Needed: the cross of a cardan joint that drives a picking robot's tool shaft, 100 a year. All distances are from its centre.

- Two yokes at right angles hold it, each by two closed eyes. Their bush flanges lie at ±30 mm on both axes, and the cross is located between them.
- Four bought hardened pins, 8 mm m6 and 20 mm long, turn in the eyes. Their outer ends lie flush at 40 mm.
- Opposite pins must be in line, and no pin may work loose.
- The joint bends 45° each way. The yokes' bases lie 42 mm above and below the centre.
- Torque: up to 28 Nm.
- In an overrun the shaft pulls with 1.8 kN along its length.
- Goods pass underneath, so it must not rust or need paint.

With closed eyes, a cross that had its journals made on could never be put in. So the body goes between the cheeks first and the pins are pressed in from outside.

The body is 59.9 mm across both ways, which leaves 0.05 mm to each bush flange. Each pair of pins shares one hole, reamed straight through in one pass, so the two are in line. The hole is 7.98 mm H6 and grips an m6 pin by 0.017 to 0.035 mm, over the 9.95 mm by which the pin enters.

I mill it from 303 stainless flat bar, 16 mm thick. It needs no coating, and the bought pins supply the hard running surface. The arms are 16 mm wide at their ends, 4 mm round each pin, and widen inward in large curves. The overrun puts 0.9 kN on a pin, 5.5 mm outside the cross: 5 Nm, or about 100 MPa in the pin.

The part in FreeCAD (millimetres):

```python
"""Upper cross."""

import FreeCAD as App
import Part
from FreeCAD import Vector


def corners(x, y):
    return [(x, y), (-x, y), (-x, -y), (x, -y)]


LEAD = 0.4                   # chamfer or countersink at the mouth
TIGHT = 0.02                 # off a hole that grips a dowel
INNER = 31                   # from the middle of the cross to a cheek's inner face
CROSS = 16
PIN_D = 8
BUSH_FLANGE = 1


def cross_body(arm):
    body = Part.makeBox(2 * arm, 2 * arm, CROSS, Vector(-arm, -arm, -CROSS / 2))
    for x, y in corners(arm, arm):
        body = body.cut(Part.makeCylinder(arm - CROSS / 2, CROSS, Vector(x, y, -CROSS / 2)))
    return body


def cross_holes(arm):
    """Opposite pins share one reamed hole, which keeps them in line; it has a lead-in at each end. Its grip (m6 in H6, 0.017 to 0.035 tight) keeps them in."""
    r = (PIN_D - TIGHT) / 2
    half = Part.makePolygon([
        Vector(-arm, 0, 0),
        Vector(arm, 0, 0),
        Vector(arm, 0, r + LEAD),
        Vector(arm - LEAD, 0, r),
        Vector(-arm + LEAD, 0, r),
        Vector(-arm, 0, r + LEAD),
        Vector(-arm, 0, 0),
    ])
    hole = Part.Face(half).revolve(Vector(0, 0, 0), Vector(1, 0, 0), 360)
    return [hole, hole.rotated(Vector(0, 0, 0), Vector(0, 0, 1), 90)]


arm = INNER - BUSH_FLANGE - 0.05

cross = cross_body(arm)
for hole in cross_holes(arm):
    cross = cross.cut(hole)

result = cross
Part.show(result)
```
